- Clamps a copper wire, 14 to 8 AWG, against the underside of a fixed copper strip.
- Datum: underside of that strip. The strip is 6 mm wide and 1.9 mm thick at the line terminals.
- An M4 x 12 screw, pitch 0.7, turns in place with its tip on the strip. This part must climb it to clamp and descend at least 4.5 mm to open.
- Tightening torque 1.8 N m, or roughly 2,250 N of clamping force; it must survive repeated use.
- Pocket, at its mouth: 13.8 mm wide at the switch and 10.5 mm at the fuse holder, and about 8.6 mm long. Draft narrows the fuse holder's to 9.8 x 7.9 mm at the bottom.
- Nine in a unit, 180,000 yearly. The three at the load terminals clamp a flat copper strap from the fuse holder, 6 x 1.52 mm, in place of the wire.

The force runs in a closed loop: screw, strip, wire and back. A folded steel box round the strip carries it without loading the plastic pocket.

I fold it from 1.21 mm strip, 7.5 mm long, with 7.2 mm of width inside. The outside is then 9.6 mm, which fits the narrower pocket, with 0.2 mm to spare at its bottom. With 7.5 mm of height inside and the screw's tip on a 1.9 mm strip, the cage opens 5.6 mm.

One layer would give the M4 thread only 1.7 turns. Both ends of the strip therefore lap over the top, and the tapped hole goes through the two, for 3.5 turns. The outer layer also holds the inner end down.

The steel is soft for folding and is case-hardened afterwards, for the threads and for the floor that presses on the wire. Zinc plating follows, with baking to drive out hydrogen.

CAD program (OpenSCAD, mm):

```openscad
// Terminal cage.

$fn = 96;

CAGE_T = 1.21;
CAGE_R = 0.61;
CAGE_W = 7.2;
CAGE_H = 7.5;
CAGE_L = 7.5;
CAGE_LAP = 0.04;
SCREW_D = 4;

function unit(v) = v / norm(v);
function left(v) = [-v.y, v.x];

// Arc round the corner b of a-b-c; radius r on the middle line, moved d to its left.
function bend(a, b, c, r, d) =
    let (
        u = unit(b - a),
        v = unit(c - b),
        s = sign(cross(u, v)),
        angle = acos(u * v),
        centre = b - u * r * tan(angle / 2) + left(u) * s * r,
        w = -s * left(u),
        steps = ceil($fn * angle / 360)
    )
    [for (i = [0 : steps])
        let (t = s * angle * i / steps)
        centre + (r - s * d) * (w * cos(t) + left(w) * sin(t))];

// One side of the strip, d to the left of its middle line.
function side(points, radii, thickness, d) =
    let (n = len(points) - 1)
    concat(
        [points[0] + d * left(unit(points[1] - points[0]))],
        [for (i = [1 : n - 1])
            each bend(points[i - 1], points[i], points[i + 1], radii[i - 1] + thickness / 2, d)],
        [points[n] + d * left(unit(points[n] - points[n - 1]))]
    );

function reversed(list) = [for (i = [len(list) - 1 : -1 : 0]) list[i]];

// Strip bent along a middle line in XZ, with these inside radii.
module folded(points, radii, thickness, width) {
    rotate([90, 0, 0])
        linear_extrude(height = width, center = true)
            polygon(concat(
                side(points, radii, thickness, -thickness / 2),
                reversed(side(points, radii, thickness, thickness / 2))
            ));
}

CAGE_X = (CAGE_W + CAGE_T) / 2;
CAGE_TOP = CAGE_H + CAGE_T / 2;
CAGE_LINE = [
    [CAGE_W / 2 - 0.5, CAGE_TOP],
    [-CAGE_X, CAGE_TOP],
    [-CAGE_X, -CAGE_T / 2],
    [CAGE_X, -CAGE_T / 2],
    [CAGE_X, CAGE_TOP + CAGE_T + CAGE_LAP],
    [-CAGE_X, CAGE_TOP + CAGE_T + CAGE_LAP]
];

module cage() {
    difference() {
        folded(CAGE_LINE, [for (i = [1 : 4]) CAGE_R], CAGE_T, CAGE_L);
        translate([0, 0, CAGE_H + 3 - 4])
            cylinder(h = 4, d = SCREW_D);
    }
}

cage();
```
